To fix a drone's arm without tools, a ring turned by hand, perhaps in gloves, pulls the arm's flange toward a socket and must not shake loose; 720 a year. Outward from the socket's face, the flange is 39.8 mm across and its far side lies 4.5 out when seated, followed by the 36 mm arm tube on which the ring stays captive; inward, the socket has an M42 × 1.5 thread 10 long, then a greased rubber ring that stands 43.2 across at 10 to 12.6 in, and a shell begins at 14.5. Under full rotor lift the joint's cone pushes the flange out with about 225 N.

The ring has to be easy to grip yet small, so it is 48 mm across and 22 mm long, with twenty flutes, 1 mm deep, for gloved fingers. It is turned from 6061 tube, and the flutes are plunged on the mill.

At the outer end a lip 3.5 mm thick closes in to 36.5 mm. It slides along the tube with 0.25 mm to spare but can't pass the flange. 225 N on the remaining contact ring of 198 mm² is only about 1.1 MPa.

The thread stops 3 mm short of the lip, at a relief 42.7 mm wide, so the tool can run out. At the inner end the same bore runs over the rubber ring and squeezes it by 0.25 mm all round; this drag brakes the collar. Behind the flutes the thinnest wall is 1.65 mm. The mouth ends 0.5 mm from the shell.

The model, in build123d:

```python
"""Collar."""

import math
from build123d import *

THREAD_D = 42
THREAD_L = 10
SPIGOT_SHOULDER = 4.5
COLLAR_D, COLLAR_L, COLLAR_CHAMFER = 48, 22, 1.5
COLLAR_LIP, COLLAR_BORE, COLLAR_RELIEF = 3.5, 36.5, 3
FLUTES, FLUTE_D, FLUTE_DEEP, FLUTE_L = 20, 5, 1, 18.5
EDGE = 0.5
RELIEF_D = 42.7


def bends(points, closed=False):
    """For each corner (point, radius): where its arc begins, its middle and its end, and the headings in and out."""
    out = []
    for k in range(len(points)) if closed else range(1, len(points) - 1):
        (a, _), (p, r), (b, _) = points[k - 1], points[k], points[(k + 1) % len(points)]
        u, v = (p - a).normalized(), (b - p).normalized()
        half = math.radians(u.get_angle(v)) / 2
        middle = p + (v - u).normalized() * (r / math.cos(half) - r) if r else p
        out.append((p - u * r * math.tan(half), middle, p + v * r * math.tan(half), u, v))
    return out


def outline(points):
    """A polygon of (x, y) or (x, y, corner radius), anticlockwise whichever way it is given."""
    if sum(a[0] * b[1] - a[1] * b[0] for a, b in zip(points, points[1:] + points[:1])) < 0:
        points = points[::-1]
    arcs, edges = bends([(Vector(p[0], p[1]), p[2] if len(p) > 2 else 0) for p in points], True), []
    for (start, middle, end, _, _), following in zip(arcs, arcs[1:] + arcs[:1]):
        if (end - start).length > 1e-6:
            edges.append(Edge.make_three_point_arc(start, middle, end))
        if (following[0] - end).length > 1e-6:
            edges.append(Edge.make_line(end, following[0]))
    return Face(Wire(edges))


def section(points):
    """Half the section of a round piece about z, as (radius, z)."""
    return Plane.XZ * outline(points)


COLLAR_TOP = SPIGOT_SHOULDER + COLLAR_LIP

r, thread, mouth = COLLAR_D / 2, THREAD_D / 2, COLLAR_TOP - COLLAR_L
with BuildPart() as collar:
    revolve(section([
        (RELIEF_D / 2 + EDGE, mouth), (r - EDGE, mouth), (r, mouth + EDGE), (r, COLLAR_TOP - COLLAR_CHAMFER), (r - COLLAR_CHAMFER, COLLAR_TOP), (COLLAR_BORE / 2, COLLAR_TOP), (COLLAR_BORE / 2, SPIGOT_SHOULDER),
        (RELIEF_D / 2, SPIGOT_SHOULDER), (RELIEF_D / 2, SPIGOT_SHOULDER - COLLAR_RELIEF), (thread, SPIGOT_SHOULDER - COLLAR_RELIEF),
        (thread, RELIEF_D / 2 - thread - THREAD_L), (RELIEF_D / 2, -THREAD_L), (RELIEF_D / 2, mouth + 2 * EDGE)]), Axis.Z)
    with BuildSketch(Plane.XY.offset(COLLAR_TOP)):
        with PolarLocations(r - FLUTE_DEEP + FLUTE_D / 2, FLUTES):
            Circle(FLUTE_D / 2)
    extrude(amount=-FLUTE_L, mode=Mode.SUBTRACT)

result = collar.part
```
